First moving link of a hanging welding robot, 25 a year. It turns about an upright axis and carries the next joint, whose axis is level.

Datum: centre of the upper face; x outward, y up, z level.
- Above: reducer output, 80 mm pilot, eight M12 on 140 mm. Nine lines come down its centre, through a liner held from below by four M5 on 96 mm.
- Next joint: axis at x 490, y −400; reducer face at z −105, 170 mm spigot, twelve M8 on 204 mm. Its motor reaches 192 mm inward and is fitted along the axis.
- On the face at z 110, M8 screws hold a feeder tray at (86, −265), (327, −332), (312, −385); two rod feet on 68 mm squares at (70, −85), (−95, −85); a media box at (−127, −252), (−127, −148). Lines enter the media box at (−127, −220), (−127, −180).
- Two arm cables leave at z −100, near (273, −240).

Bending reaches 3.4 kN m. Spatter and dust outside.

A closed box suits bending, twist and a protected harness at once, and at 25 a year a sand casting gives it in one piece. Ductile iron is stiff, and about an upright axis its weight costs no holding torque.

Walls are 8 mm. Across the neck the box is about 240 × 210 mm, with a modulus near 5 × 10⁵ mm³, so 3.4 kN m gives 7 MPa. The deck under the upper joint is 28 mm thick, for the M12 screws.

Openings of 180 mm opposite the reducer and 165 mm underneath hold the core in the mould. Later they let hands reach motor and cables.

Seats stand 5 to 12 mm proud, so cutters touch only them. Those of the level joint carry 3 mm of stock; on the upper and lower seats it falls from 4 mm in the middle to 1.5 mm at the sides, so that they draw. Sides lean by 1.5° for draft, and outer edges are rounded by 30 mm. Tapped holes take the gear, and 24 and 30 mm ports take the lines. Clearance holes for the clamping screws also drain the end under the upper joint, but not the hub: its floor, at y −532, lies 144 mm below the lowest of them, so water could stand round the motor. The hub therefore has a 6.6 mm drain of its own, up through its wall at x 490, z 0. The four clamping holes in the top and the three in the wall at z −100 would let in spatter and dust, so rubber plugs for 6.6 mm close them after milling. The five holes that face down stay open as drains.

The part in FreeCAD (millimetres):

```python
"""Shoulder."""

import math
import FreeCAD as App
import Part
from FreeCAD import Vector

PITCH = {3: 0.5, 4: 0.7, 5: 0.8, 6: 1, 8: 1.25, 10: 1.5, 12: 1.75, 16: 2, 20: 2.5}
CLEAR = {3: 3.4, 4: 4.5, 5: 5.5, 6: 6.6, 8: 9, 10: 11, 12: 13.5, 16: 17.5, 20: 22}
DRAFT = 1.5  # of the castings
STOCK = 3  # on their machined faces
MARK_D, MARK_DEPTH = 3.5, 2  # zero marks of the arm's axes
A1_OUTPUT, A1_OUT_CIRCLE, A1_OUT_SCREW, A1_PILOT = 180, 140, 12, 80
A2_SPIGOT, A2_CIRCLE, A2_SCREWS, A2_SCREW = 170, 204, 12, 8
OUTPUT_SCREWS = 8
BASE_W = 384
A2_OUT = 490
A2_DOWN = 400
SHOULDER_FAR, SHOULDER_NEAR, SHOULDER_WALL, SHOULDER_EDGE, SHOULDER_LOW, SHOULDER_DECK = -100, 110, 8, 30, -300, 28
SHOULDER_OUTLINE = [(-130, -62, 50), (-130, SHOULDER_LOW + 50, 50), (110, SHOULDER_LOW - 60, -60), (A2_OUT, -A2_DOWN, 140), (120, -82, 70)]
PORT_D = 24
A1_LINER_BC = 96
PAD = 5  # a seat stands so far proud of its casting
HUB_PAD_D, HUB_BORE, HUB_BC, UNDER_PAD_D, UNDER_BORE, UNDER_BC = 230, 180, 206, 200, 165, 184
FEEDER_AT = (125, -350)
FEEDER_TILT = -15
FEEDER_HOLES = [(-60, 72), (190, 70), (190, 15)]
VALVE_BOX_AT = (-215, -200)
MEDIA_PORT_D = 30
MEDIA_PORT_X = 88
MEDIA_PORT_Y = 20
VALVE_BOX_HOLES = [(MEDIA_PORT_X, -52), (MEDIA_PORT_X, 52)]
ROD_FOOT_HOLES = [(x, y) for x in (-34, 34) for y in (-34, 34)]
HOSE_ROD_AT = (70, -85)
SPOOL_ROD_AT = (-95, -85)
CENTRE = [(0, 0)]
X, Y, Z = Vector(1, 0, 0), Vector(0, 1, 0), Vector(0, 0, 1)


def sin(degrees):
    return math.sin(math.radians(degrees))


def cos(degrees):
    return math.cos(math.radians(degrees))


def tan(degrees):
    return math.tan(math.radians(degrees))


def face(origin, normal):
    """A work plane; its x is the piece's x."""
    return App.Placement(Vector(*origin), App.Rotation(X, normal.cross(X), normal, "ZXY"))


def circle(d, count, first=0):
    return [(d / 2 * cos(first + 360 * k / count), d / 2 * sin(first + 360 * k / count)) for k in range(count)]


def shifted(points, dx, dy):
    return [(x + dx, y + dy) for x, y in points]


def bore(d, z0, z1, on, at=CENTRE):
    return [Part.makeCylinder(d / 2, z1 - z0, Vector(x, y, z0)).transformed(on.toMatrix()) for x, y in at]


def revolved(profile, on):
    """A profile of (diameter, z) turned about the plane's normal."""
    points = [Vector(d / 2, 0, z) for d, z in profile]
    outline = Part.Face(Part.makePolygon(points + points[:1]))
    return outline.revolve(Vector(0, 0, 0), Z, 360).transformed(on.toMatrix())


def clear(m, depth, on, at):
    """Clearance holes for screws of size m, down from the plane."""
    return bore(CLEAR[m], -depth, 0, on, at)


def tapped(m, depth, on, at, blind=False):
    """Threads down from the plane; under a blind one the drill runs two pitches further."""
    holes = bore(m, -depth, 0, on, at)
    if blind:
        holes += bore(round(m - PITCH[m] + 0.01, 1), -depth - 2 * PITCH[m], -depth, on, at)
    return holes


def banded(wheels, inset, z):
    """The band that runs anticlockwise round circles (x, y, radius) at height z; a negative radius is a hollow."""
    wheels = [(Vector(x, y, z), r - inset) for x, y, r in wheels]
    normals = []
    for (a, ra), (b, rb) in zip(wheels, wheels[1:] + wheels[:1]):
        normals.append(math.degrees(math.atan2((b - a).y, (b - a).x) - math.acos((ra - rb) / (b - a).Length)))

    def spot(angle, c, r):
        return c + Vector(cos(angle), sin(angle), 0) * r

    edges = []
    for k, (c, r) in enumerate(wheels):
        sweep = (normals[k] - normals[k - 1]) % 360 - 360 * (r < 0)
        edges.append(Part.Arc(spot(normals[k - 1], c, r), spot(normals[k - 1] + sweep / 2, c, r), spot(normals[k], c, r)).toShape())
        edges.append(Part.makeLine(spot(normals[k], c, r), spot(normals[k], *wheels[(k + 1) % len(wheels)])))
    return Part.Wire(edges)


def boss(d, z0, z1, on):
    """A cast boss that narrows toward its end at z1."""
    return Part.makeCone(d / 2 + (z1 - z0) * tan(DRAFT), d / 2, z1 - z0, Vector(0, 0, z0)).transformed(on.toMatrix())


def pillow(outline, inset, z0, z1, edge):
    """A cast body that leans in from z = 0 both ways, with round edges."""
    cast = Part.makeLoft([banded(outline, inset + abs(z) * tan(DRAFT), z) for z in (z0, 0, z1)], True, True)
    return cast.makeFillet(edge, [e for e in cast.Edges if min(abs(e.CenterOfMass.z - z) for z in (z0, z1)) < 0.01])


def machine(seats):
    cuts = []
    for on, d, depth in seats:
        cuts += bore(d, -depth, 2 * STOCK, on)
    return cuts


def zero_mark(on):
    return revolved([(0, MARK_DEPTH), (MARK_D, MARK_DEPTH), (MARK_D, -MARK_DEPTH), (0, -MARK_DEPTH - MARK_D / 2 / tan(59))], on)


def zero_marks(skin, *rays):
    """Drilled dots where rays (from, toward) leave a link. Those of two links stand in line at their axis's zero."""
    marks = []
    for start, out in rays:
        ray = Part.makeLine(Vector(*start), Vector(*start) + out * 1000)
        spot = max((v.Point for v in skin.common(ray).Vertexes), key=lambda p: p.dot(out))
        wall = min(skin.Faces, key=lambda f: f.distToShape(Part.Vertex(spot))[0])
        normal = wall.normalAt(*wall.Surface.parameter(spot))
        marks.append(zero_mark(App.Placement(spot, App.Rotation(Z, normal))))
    return marks


def pad(d, on, back):
    """A raised seat with its stock."""
    across_parting = abs(on.Rotation.multVec(Z).z) < 0.9
    return boss(d, -back, 2 * STOCK if across_parting else STOCK, on)


A2_AT = (A2_OUT, -A2_DOWN)
SHOULDER_TOP, SHOULDER_UNDER = face((0, 0, 0), Y), face((0, SHOULDER_LOW - PAD, 0), -Y)
SHOULDER_SEAT, SHOULDER_HUB = face((*A2_AT, SHOULDER_FAR - PAD), -Z), face((*A2_AT, SHOULDER_NEAR + PAD), Z)
# (plane, diameter, depth): a round cut down from a plane, or, with no depth, a face that is levelled to it
SHOULDER_SEATS = [(SHOULDER_SEAT, HUB_PAD_D + 10, 0), (SHOULDER_SEAT, A2_SPIGOT, 28), (SHOULDER_HUB, HUB_PAD_D + 10, 0), (SHOULDER_HUB, HUB_BORE, 22),
                  (SHOULDER_TOP, A1_OUTPUT + 20, 0), (SHOULDER_TOP, A1_PILOT, SHOULDER_DECK + 1), (SHOULDER_UNDER, UNDER_PAD_D + 10, 0), (SHOULDER_UNDER, UNDER_BORE, 22)]
HUB_HOLES, UNDER_HOLES, A1_LINER_HOLES = circle(HUB_BC, 6), circle(UNDER_BC, 4, 45), circle(A1_LINER_BC, 4, 45)
SHOULDER_PORTS, SHOULDER_PLUGS = [(290, -240), (256, -240)], [(240, -240), (305, -240)]
MEDIA_PORTS = shifted([(MEDIA_PORT_X, -MEDIA_PORT_Y), (MEDIA_PORT_X, MEDIA_PORT_Y)], *VALVE_BOX_AT)  # welding cable; gas, water and the feeder's lead
SHOULDER_DRAINS = [(x, z) for x in (-120, 112) for z in (-62, 62)]  # they also hold it on the mill
FEEDER_PLACE = App.Placement(Vector(*FEEDER_AT, SHOULDER_NEAR), App.Rotation(Z, FEEDER_TILT))


def shoulder_skin():
    skin = pillow(SHOULDER_OUTLINE, 0, SHOULDER_FAR, SHOULDER_NEAR, SHOULDER_EDGE)
    return skin.fuse([pad(HUB_PAD_D, SHOULDER_SEAT, 20), pad(HUB_PAD_D, SHOULDER_HUB, 20), pad(A1_OUTPUT + 6, SHOULDER_TOP, 45), pad(UNDER_PAD_D - 6, SHOULDER_UNDER, 38)])


def shoulder_core():
    w = SHOULDER_WALL
    room = pillow(SHOULDER_OUTLINE, w, SHOULDER_FAR + w, SHOULDER_NEAR - w, SHOULDER_EDGE - w)
    return room.cut([boss(HUB_PAD_D, -20, 0, SHOULDER_SEAT), boss(HUB_PAD_D, -16, 0, SHOULDER_HUB), boss(A1_OUTPUT + 10, -SHOULDER_DECK, 0, SHOULDER_TOP), boss(UNDER_PAD_D, -17, 0, SHOULDER_UNDER)])


def make_shoulder():
    near = face((0, 0, SHOULDER_NEAR), Z)
    skin = shoulder_skin()
    shoulder = skin.cut(shoulder_core())
    shoulder = shoulder.cut(machine(SHOULDER_SEATS))
    holes = clear(A1_OUT_SCREW, SHOULDER_DECK, SHOULDER_TOP, circle(A1_OUT_CIRCLE, OUTPUT_SCREWS, 180 / OUTPUT_SCREWS))
    holes += tapped(A2_SCREW, 20, SHOULDER_SEAT, circle(A2_CIRCLE, A2_SCREWS, 180 / A2_SCREWS))
    holes += tapped(5, 10, SHOULDER_HUB, HUB_HOLES, blind=True)
    holes += tapped(5, 10, SHOULDER_UNDER, UNDER_HOLES, blind=True)
    holes += tapped(8, SHOULDER_WALL, FEEDER_PLACE, FEEDER_HOLES)
    holes += tapped(8, SHOULDER_WALL, near, shifted(ROD_FOOT_HOLES, *HOSE_ROD_AT) + shifted(ROD_FOOT_HOLES, *SPOOL_ROD_AT) + shifted(VALVE_BOX_HOLES, *VALVE_BOX_AT))
    holes += tapped(5, SHOULDER_DECK, SHOULDER_TOP, A1_LINER_HOLES)
    holes += bore(MEDIA_PORT_D, -SHOULDER_WALL, 0, near, MEDIA_PORTS)
    holes += bore(PORT_D, -SHOULDER_WALL, 0, near, SHOULDER_PLUGS)  # through these the harness is led to its ports
    holes += bore(PORT_D, SHOULDER_FAR, SHOULDER_FAR + SHOULDER_WALL, App.Placement(), SHOULDER_PORTS)
    holes += bore(CLEAR[6], SHOULDER_FAR - SHOULDER_NEAR, -SHOULDER_NEAR, FEEDER_PLACE, FEEDER_HOLES)  # for the screws that hold it on the mill; plugged afterwards
    holes += clear(6, A2_DOWN, SHOULDER_TOP, SHOULDER_DRAINS)  # plugged in the top after milling, open below
    hub_drain = face((*A2_AT, 0), Y) * App.Placement(Vector(0, 0, 0), App.Rotation(Z, 45))
    shoulder = shoulder.cut(clear(6, HUB_PAD_D, hub_drain, CENTRE))  # drains the hub at its lowest point
    holes += zero_marks(skin, ((BASE_W / 2, -100, 10), Y), ((*A2_AT, SHOULDER_FAR + SHOULDER_EDGE + 5), -Y))
    return shoulder.cut(holes).removeSplitter()


result = make_shoulder()
Part.show(result)
```
